On the right side of a pool cleaner's base lies a loose steel ballast block. This part covers it and the open base. Datum: floor level below the cleaner's centre; x to the right, y forward, z up, in mm.

- The base's floor is at z 20.5. It has 3.9 mm holes at (52, 17) and (84, −20), each inside a ring of 7.3 mm bore and 2.5 height.
- The block measures 31.75 × 34, centred at (58.5, −6), with its top at z 36.4. It weighs 1.3 N and must stay down when the cleaner is turned over. A fence 6 mm high on the base's floor holds it sideways.
- The base's side walls will be trimmed to this part's underside.
- A tilting body fills the space inside x 29 at y −20 and x 43 at y 26. Its wing swings down to z 53 at x 56 and z 44 at x 82 (near y 5).
- Stay inside x 110.
- Full sun and chlorinated water.
- 40,000 a year.

This is a visible lid with a very small load, so the room under the swinging wing sets its shape. The top curves from about 52 mm high at the inner edge to about 35 mm at the outer one, and passes under the wing at both given points.

It is a 2.8 mm sheet without side walls, injection moulded in ASA for the sun. Everything below the sheet points straight down, so the mould needs no slides. The upper edge is rounded by 1.3 mm.

Two bosses, 7 mm across at the foot, stand in the base's rings and locate the cover. Each has a cored hole for a 3.5 mm tapping screw from below, so no screw shows. A rib 1.5 mm thick and 24 mm long ends 0.4 mm above the ballast. It keeps the block down without clamping it, so height errors of up to 0.4 mm don't lift the cover.

The model, in FreeCAD:

```python
"""Cover right."""

import math
import FreeCAD as App
import Part
from FreeCAD import Vector

WALL = 2.5
PILOT_R = 1.4
BOSS_R = 3.5
ROOT_Z = 18  # underside of the base's floor
FLOOR_Z = ROOT_Z + WALL
COVER_SCREWS = [(52, 17), (84, -20)]
BALLAST_AT = (58.5, -6)
BALLAST_H = 15.875
BALLAST_PLAY = 0.4
COVER_T = 2.8
COVER_X = (22, 45, 65, 85, 108)
COVER_ROWS = [(-52, (45, 42, 36.5, 30, 23)), (-22, (50, 48, 43.5, 37, 28.5)), (5, (52, 51, 47.5, 41.5, 32.5)), (32, (53, 52.5, 49, 43, 33.5)), (62, (52, 51.5, 48, 42, 32.5))]
COVER_PLAN = [(27.5, -43), (70, -42, 150), (100, -46, 9), (101, 0, 200), (97, 31, 6), (62, 40, 80), (45.6, 42.4, 3), (43.8, 26, 60), (29.8, -20, 20)]


def tan(degrees):
    return math.tan(math.radians(degrees))


def polygon(corners):
    """A face through corners (u, v), or (u, v, radius)."""
    points, edges, ends = [Vector(c[0], c[1], 0) for c in corners], [], []
    for k, c in enumerate(corners):
        p = points[k]
        if len(c) > 2:
            a = (points[k - 1] - p).normalize()
            b = (points[(k + 1) % len(points)] - p).normalize()
            half = a.getAngle(b) / 2
            middle = (a + b).normalize()
            ends.append((p + a * (c[2] / math.tan(half)), p + middle * (c[2] / math.sin(half) - c[2]), p + b * (c[2] / math.tan(half))))
        else:
            ends.append((p,))
    for this, following in zip(ends, ends[1:] + ends[:1]):
        if len(this) > 1:
            edges.append(Part.Arc(*this).toShape())
        edges.append(Part.LineSegment(this[-1], following[0]).toShape())
    return Part.Face(Part.Wire(edges))


def oblong(u, v, length, width, z):
    """The outline of a rectangle about (u, v) at height z."""
    corners = [Vector(u + i * length / 2, v + j * width / 2, z) for i, j in ((-1, -1), (1, -1), (1, 1), (-1, 1))]
    return Part.makePolygon(corners + corners[:1])


def prism(face, start, end):
    return face.translated(Vector(0, 0, start)).extrude(Vector(0, 0, end - start))


def tapered(u, v, length, width, start, end, draft):
    """A rectangular prism whose sides lean in from start to end by the draft."""
    by = abs(end - start) * tan(draft)
    return Part.makeLoft([oblong(u, v, length, width, start), oblong(u, v, length - 2 * by, width - 2 * by, end)], True, True)


def post(r, start, end, x, y, draft):
    """A round post along z whose radius shrinks from start to end by the draft."""
    return Part.makeCone(r, r - (end - start) * tan(draft), end - start, Vector(x, y, start))


def pilot(start, end, x, y):
    """The cored hole for a tapping screw that enters at start."""
    return post(PILOT_R + 0.05, start, end, x, y, 0.7)


def relief(xs, rows, down=0.0, bottom=-30):
    """All that lies under a smooth surface, given by its heights at xs in rows along y and lowered by down."""
    wires = []
    for y, heights in rows:
        top = [Vector(x, y, z - down) for x, z in zip(xs, heights)]
        corners = [top[-1], Vector(xs[-1], y, bottom), Vector(xs[0], y, bottom), top[0]]
        curve = Part.BSplineCurve()
        curve.interpolate(Points=top, Parameters=[float(x) for x in xs])
        wires.append(Part.Wire([curve.toShape()] + [Part.LineSegment(a, b).toShape() for a, b in zip(corners, corners[1:])]))
    return Part.makeLoft(wires, True, False, False, 8)


def under_cover(down):
    return relief(COVER_X, COVER_ROWS, down)


def make_cover_right():
    cover = under_cover(0).common(prism(polygon(COVER_PLAN), 10, 70))
    top = max(cover.Faces, key=lambda f: f.CenterOfMass.z)
    cover = cover.makeFillet(1.3, top.Edges)
    cover = cover.cut(under_cover(COVER_T))
    for x, y in COVER_SCREWS:  # bosses
        cover = cover.fuse(post(BOSS_R, FLOOR_Z, 60, x, y, -0.6).common(under_cover(1)))
        cover = cover.cut(pilot(FLOOR_Z, 60, x, y).common(under_cover(COVER_T + 0.5)))
    cover = cover.fuse(tapered(*BALLAST_AT, 1.5, 24, FLOOR_Z + BALLAST_H + BALLAST_PLAY, 60, -0.7).common(under_cover(1)))  # keeps the ballast down
    return cover.removeSplitter()


result = make_cover_right()
Part.show(result)
```
